Inside a survey drone's body, one tray carries radios, a satellite receiver and a power board on top, and a 230 g camera, a motor controller, a computer and the front end of a 550 g battery underneath, through gusts of 4 g. With x aft from the spinner's tip and y from the centre line, it is screwed up against M2.5 bosses at x = 177 (y ±15), 233 (±26), 286 (±26) and 353 (±27), while the body's walls stand about 29 mm out at x = 173 and 35 mm at x = 350, and the legs of its frames 31.5 mm out at x = 232, 288.5 and 358. It must take M2 holes for two radios at x = 187 and 211 (±10.5), two modems at 247 and 277 (±12), the board at 294.5 and 343.5 (±19.5) and camera mounts at 233 and 291 (±15.5), a battery stop's two screws at 299.5 (±6.5), a 12 mm strap round the 45 mm wide battery at x = 321, and leads that pass from top to bottom at x = 217 on both sides and at 303 and 339 on the right (+y); 100 are needed a year.

Everything here is fixed at one level, so a flat plate does the job. I rout it from 2 mm phenolic laminate, which is stiff, insulates, and needs no tool.

The battery's middle lies at x = 385, between this tray's strap at 321 and the next tray's at 407, so this tray carries 22/86 of it, or 0.14 kg. Boards and units add about 0.1 kg. The load at 4 g is (0.23 + 0.14 + 0.1) × 39 = 18 N, spread over eight screws. Each camera mount carries 2.3 N and sits 10.5 mm inboard of the boss line, so bending is slight.

The outline widens from 21 mm half width in front, following the body, to 31 at the back, where it stays 0.5 mm inside the frames' legs. Board and module screws come from below with their heads countersunk, because units and battery lie against the underside. The plate is routed with that face up. Four notches 14 mm long in the edges let leads pass down. Two slots of 15 x 2.4 mm take the strap close to the battery's sides. Three windows under radios, modems and power board save mass where nothing is fixed.

The part in CadQuery (millimetres):

```python
"""Board tray."""

import cadquery as cq

PLATE = 2
M2_CLEAR = 2.2
M25_CLEAR = 2.7
TAP_CLEAR = 2.4
BOARD_TRAY = [(173, 21), (200, 26), (240, 30.5), (270, 31), (358, 31)]  # x, half width
BOARD_TRAY_SCREWS = [(177, 15), (233, 26), (286, 26), (353, 27)]
BATTERY = (148, 45, 39)
BATTERY_X = 385
STRAP, STRAP_X = (12, 1), (321, 407)
NOTCHES, NOTCH_L, NOTCH_Y = [(303, 1), (339, 1), (217, 1), (217, -1)], 14, 24  # cable ways in the board tray's edges: x, side
STOP, STOP_SCREW_Y, PAD = (7, 22, 16), 6.5, 8  # a stop at each end of the battery, and the foam that trims the balance
POWER_BOARD = (319, 56, (-23, 30), [(x, y) for x in (-24.5, 24.5) for y in (-19.5, 19.5)])
RADIO, RADIO_X, RADIO_Y = (30, 19, 5), 199, 10.5  # the two 2.4 GHz radios
MODEM, MODEM_X, MODEM_Y = (36, 21, 5), 262, 12  # command radio and 3G modem
MODULE_HOLE_IN = 3
CAMERA_X = 262
DAMPER_AT = (29, 15.5)
STOP_X = BATTERY[0] / 2 + PAD  # from the battery's middle
STOP_SCREWS = [(BATTERY_X + end * (STOP_X + STOP[0] / 2), side * STOP_SCREW_Y) for end in (-1, 1) for side in (1, -1)]
SIDES = (1, -1)  # right, left


def both_sides(points):
    return [(x, side * y) for x, y in points for side in SIDES]


def board_holes(board):
    return [(board[0] + x, y) for x, y in board[3]]


def module_holes():
    return [(x + way * (size[0] / 2 - MODULE_HOLE_IN), side * y) for size, x, y in ((RADIO, RADIO_X, RADIO_Y), (MODEM, MODEM_X, MODEM_Y)) for side in SIDES for way in (-1, 1)]


def damper_holes():
    return both_sides([(CAMERA_X + way * DAMPER_AT[0], DAMPER_AT[1]) for way in (-1, 1)])


def tray(outline, screws, windows, notches, strap):
    """A flat tray: its outline, screw holes, windows (x, y, length, width), cable notches and the slots of a strap."""
    points = [(x, -y) for x, y in outline] + outline[::-1]
    sketch = (
        cq.Sketch()
        .polygon(points + points[:1])
        .push(notches)
        .rect(NOTCH_L, 20, mode="s")
        .reset()
        .vertices()
        .fillet(1.2)
    )
    body = cq.Workplane("XY").placeSketch(sketch).extrude(PLATE)
    for x, y, length, width in windows:
        window = cq.Workplane("XY").center(x, y).rect(length, width).extrude(PLATE).edges("|Z").fillet(3)
        body = body.cut(window)
    return (
        body
        .pushPoints(both_sides([(strap, (BATTERY[1] + STRAP[1]) / 2)]))
        .slot2D(STRAP[0] + 3, 2.4)
        .cutThruAll()
        .pushPoints(both_sides(screws))
        .circle(M25_CLEAR / 2)
        .cutThruAll()
    )


windows = [(MODEM_X, 0, 20, 34), (RADIO_X, 0, 14, 16), (POWER_BOARD[0] + 7, 0, 24, 26)]
notches = [(x, side * (NOTCH_Y + 10)) for x, side in NOTCHES]
plate = (
    tray(BOARD_TRAY, BOARD_TRAY_SCREWS, windows, notches, STRAP_X[0])
    .pushPoints(damper_holes())
    .circle(M2_CLEAR / 2)
    .cutThruAll()
    .pushPoints(STOP_SCREWS[:2])
    .circle(TAP_CLEAR / 2)
    .cutThruAll()
)
# sunk from below
plate = (
    plate.faces("<Z")
    .workplane(origin=(0, 0, 0))
    .pushPoints(board_holes(POWER_BOARD) + module_holes())
    .cskHole(M2_CLEAR, 2 * 2.24, 90)
)

result = plate
```
